- Mounts a bought swivel jack on a trailer's nose brace, and gives it its two locked positions, upright and swung 90 degrees.
- The brace's face is 80 mm high. An M16 bolt comes out through its wall at mid-height; this is the datum.
- The jack's bracket is 120 mm wide and 96 mm high, centred on the bolt. Bends of 10 mm radius at its top and bottom leave its back flat to 38 mm above and below the bolt. Its two 10 mm lock pins stand level, 45 mm each side.
- The bracket also has an arc slot, 10.6 mm wide at 28 mm radius, from 225 to 315 degrees when upright, for a stop.
- The leg's line is 130 mm from the brace's face and carries up to 4,450 N.
- Outdoors, salted roads.
- 300 a year.

The jack's 4,450 N tips the bracket about the upper end of its flat back, 38 mm above the bolt. The bolt pulls with about 4,450 x 122 / 38 = 14,300 N, and the bracket presses as hard on the plate, 2 mm inside the brace's edge. The welds along the brace's upper and lower edges take this couple, and half of it, 4,450 x 122 / 2 = 271,000 N mm, bends the plate at the bolt. There the bolt's hole and two pin holes leave 82 mm of its width. In an 8 mm S235 plate that gives some 310 MPa, and S235 yields at 235 MPa.

So the plate is 8 mm S700MC, which yields at 700 MPa, over twice the stress. S235 would have to be 12 mm thick, and the leg would then stand 134 mm from the brace's face, not the brief's 130 mm. S700MC welds to the brace with ordinary wire and no preheating. The heat softens it only beside the welds, where the plate bends little.

The plate is 120 mm square and welded to the brace. The welds along the brace's upper and lower edges stop 10 mm short of the pin holes there, which begin right at those edges. The centre is tapped M16, so the bolt stays put while its outer nut is set to let the jack turn. Four 11 mm holes on a 45 mm radius, a quarter turn apart, receive the same two pins in both positions.

An M6 tapped hole at 225 degrees and 28 mm radius takes a cap screw, whose head meets one end of the slot in each position. The outline and pin holes are laser-cut. The two threads are drilled, tapped and masked from the coating.

CAD program (CadQuery, mm):

```python
"""Jack plate."""

import cadquery as cq

HEAVY = 8  # in S700MC; S235 would yield at the bolt
JACK_PLATE = 120
INDEX_R = 45
INDEX_D = 10
STOP_R = 28

result = (
    cq.Workplane("XY")
    .rect(JACK_PLATE, JACK_PLATE)
    .extrude(HEAVY)
    .edges("|Z")
    .fillet(8)
    .faces(">Z")
    .workplane(origin=(0, 0, HEAVY))
    .hole(16)
    .polarArray(STOP_R, 225, 360, 1)
    .hole(6)
    .polarArray(INDEX_R, 0, 360, 4)
    .hole(INDEX_D + 1)
)
```
